A small brushed motor lies on a 1.6 mm circuit board, and this part carries its current, 0.54 A at stall, from one solder tab down to the board. The tab is upright, 0.3 mm thick, with a 0.6 mm eye whose centre is 5 mm above the board's top. The plated hole is 0.9 mm in diameter, and its centre lies 1.1 mm to the side of the tab's middle, square to its face. The part is soldered to the tab first and then enters the hole as the motor is lowered, so it must keep its shape by itself. Robots built in a year take 20,000 of them.

A stiff bare wire needs no plug, sleeve or stripping. I use 0.5 mm copper, tinned for soldering: it passes the 0.6 mm eye, and 0.54 A over 0.196 mm² is only 2.8 A/mm².

One 90 degree bend is enough. The upright part stands on the hole's centre, with 0.2 mm of room all round to find its way in. At the height of the eye it turns toward the tab on a 0.75 mm radius, and a straight 1 mm leg goes through. The leg starts 0.2 mm before the tab and ends 0.5 mm beyond it, so the wire stays hooked while it is soldered.

The tail reaches 3 mm below the board's top, which leaves 1.4 mm under the board for the joint.

The part in CadQuery (millimetres):

```python
"""Motor lead. z = 0 is the top of the board."""

import cadquery as cq

MOTOR_H = 10
TAIL = 3.0  # of a soldered lead, from the top of the board down
MOTOR_LEAD_D, MOTOR_LEAD_R, MOTOR_LEAD_LEG = 0.5, 0.75, 1

tail = (
    cq.Workplane("XY", origin=(0, 0, -TAIL))
    .circle(MOTOR_LEAD_D / 2)
    .extrude(TAIL + MOTOR_H / 2 - MOTOR_LEAD_R)
)
bend = (
    cq.Workplane("XY", origin=(0, 0, MOTOR_H / 2 - MOTOR_LEAD_R))
    .circle(MOTOR_LEAD_D / 2)
    .revolve(90, (MOTOR_LEAD_R, 0, 0), (MOTOR_LEAD_R, 1, 0))
)
leg = (
    cq.Workplane("YZ", origin=(MOTOR_LEAD_R, 0, MOTOR_H / 2))
    .circle(MOTOR_LEAD_D / 2)
    .extrude(MOTOR_LEAD_LEG)
)

result = tail.union(bend).union(leg)
```
